Backup cells for a robot's position sensors sit behind its rear panel and are changed from outside. This cover closes their opening and carries them.

Datum: the middle of the opening, seen from outside.

- Opening 86 mm wide and 100 mm high. Four M4 threads in the panel at X ±36, Y ±57.
- Heads of the panel's own screws, 10.5 mm across, at X -54 and +55, Y ±62. A connector begins at X 52.
- Inside it carries two cells, 53 g each, under a strap with M4 screws at X ±35.7, Y -19.
- Above them is a circuit board on four press-in stand-offs with 4.2 mm shanks, at X ±24, Y 15 and 43.
- Cells and board must come out with the cover.
- Motor leads at 220 V run behind the panel, which is earthed.
- Dust and oil mist; 200 a year.

A flat plate closes the opening and is the chassis for cells and board. I cut it by laser from 4.76 mm S235. That thickness gives an M4 thread almost seven turns, so the strap's screws need no nuts.

The plate is 96 mm wide and 126 mm high. It overlaps the opening by 5 mm at the sides and 13 mm above and below, where the four fixing screws sit in 4.5 mm holes. It can't be much wider, because the nearest screw heads of the panel begin 48.75 mm from the middle. The corners have an 8 mm radius.

Two M4 threads take the strap, and four 4.2 mm holes the stand-offs. They are drilled in a jig, because press-in shanks and threads need truer holes than the laser leaves. The plate is tumbled to take off the burr and then powder coated, with plugs in the two threads and the four stand-off holes: a coat of 0.08 mm would choke the threads and narrow the 4.2 mm holes to about 4.04 mm.

Steel on steel alone would let oil mist creep in, because along the sides the screws are 114 mm apart on a land of only 5 mm. So the cover is bedded in a bead of non-hardening liquid gasket, renewed whenever the cells are changed. The bead runs round the opening inside the screws, which keeps it out of their threads.

The coat insulates the cover from the earthed panel, so a loose motor lead could make it live. Each fixing screw therefore has an M4 toothed lock washer under its head, which bites through the coat, and the screw carries the bond on to the panel. The screws go in without thread lock, and I have asked the panel's designer to keep its four M4 threads free of paint. The washer is 0.5 mm thick, so M4 x 8 screws still have over three turns in the panel, enough for so light a cover.

The part in build123d (millimetres):

```python
"""Battery cover."""

from typing import NamedTuple
from build123d import *

STOCK = 3
PITCH = {3: 0.5, 4: 0.7, 5: 0.8, 6: 1, 8: 1.25, 10: 1.5, 12: 1.75, 16: 2, 20: 2.5}
CLEAR = {3: 3.4, 4: 4.5, 5: 5.5, 6: 6.6, 8: 9, 10: 11, 12: 13.5, 16: 18}
CUT = Mode.SUBTRACT


def grid(xs, ys):
    return tuple((x, y) for x in xs for y in ys)


def plus(a, b):
    return a[0] + b[0], a[1] + b[1]


def turned(*profile):
    """A solid about Z through the points (r, z); a third number rounds that corner."""
    with BuildPart() as body:
        with BuildSketch(Plane.XZ) as half:
            with BuildLine():
                Polyline(*(p[:2] for p in profile), close=True)
            make_face()
            for r, z, corner in (p for p in profile if len(p) > 2 and p[2]):
                fillet(half.vertices().sort_by_distance((r, z))[0], corner)
        revolve(axis=Axis.Z)
    return body.part


class Holes(NamedTuple):
    """Equal holes in one face: drilled, tapped (drawn at the thread's size, then the core hole) or reamed; sink is a counterbore or, with no depth, a countersink."""
    at: Location
    spots: tuple
    d: float
    depth: float
    kind: str = "drill"
    sink: tuple = ()
    pitch: float = 0

    def lead(self):
        return self.pitch or PITCH[self.d]

    def room(self):
        r, points = self.d / 2, [(0, 0), (self.d / 2, 0)]
        if len(self.sink) == 2:
            points = [(0, STOCK + 1), (self.sink[0] / 2, STOCK + 1), (self.sink[0] / 2, -self.sink[1]), (r, -self.sink[1])]
        elif self.sink:
            points = [(0, 0), (self.sink[0] / 2, 0), (r, r - self.sink[0] / 2)]
        points.append((r, -self.depth))
        if self.kind == "tap":
            points += [(r - self.lead() / 2, -self.depth), (r - self.lead() / 2, -self.depth - 2 * self.lead())]
        hole = turned(*points, (0, points[-1][1]))
        return [self.at * Pos(*spot) * hole for spot in self.spots]


def cut(*features):
    """Takes these features out of the piece that is being built."""
    for feature in features:
        if not isinstance(feature, Holes):
            add(feature.room(), mode=CUT)
    if holes := [hole for feature in features if isinstance(feature, Holes) for hole in feature.room()]:
        add(holes, mode=CUT)


def facing(z, x=0, y=0):
    return Pos(x, y, z)


PANEL_T = 4.76
COVER_T = 3.04
HATCH_SIZE = (96, 126)
HATCH_SPOTS, CELLS, BOARD = grid((-36, 36), (-57, 57)), (0, -19), (0, 29)
CELL_D = 26
STRAP_T = 1.21
STRAP_HALF = CELL_D + 0.5 + STRAP_T
STRAP_SPOTS = grid((-STRAP_HALF - 8, STRAP_HALF + 8), (0,))
BOARD_SPOTS = grid((-24, 24), (-14, 14))


class Blank(NamedTuple):
    """A flat cover: its size, its holes as (diameter, places), and cut-outs."""
    size: tuple
    holes: tuple
    windows: tuple = ()


def around(centres, spots):
    return tuple(plus(centre, spot) for centre in centres for spot in spots)


HATCH_PLATE = Blank(HATCH_SIZE, ((CLEAR[4], HATCH_SPOTS),))  # toothed washers under the screws' heads bond the cover to the panel
HATCH_THREADS = Holes(facing(PANEL_T), around((CELLS,), STRAP_SPOTS), 4, PANEL_T, "tap")
HATCH_STANDOFFS = Holes(facing(PANEL_T), around((BOARD,), BOARD_SPOTS), 4.2, PANEL_T)


def cover(blank, *features, thick=COVER_T):
    with BuildPart() as plate:
        with BuildSketch():
            RectangleRounded(*blank.size, 8)
            for d, spots in blank.holes:
                with Locations(*spots):
                    Circle(d / 2, mode=CUT)
            for at, size in blank.windows:
                with Locations(at):
                    RectangleRounded(*size, 2, mode=CUT)
        extrude(amount=thick)
        cut(*features)
    return plate.part


result = cover(HATCH_PLATE, HATCH_THREADS, HATCH_STANDOFFS, thick=PANEL_T)
```
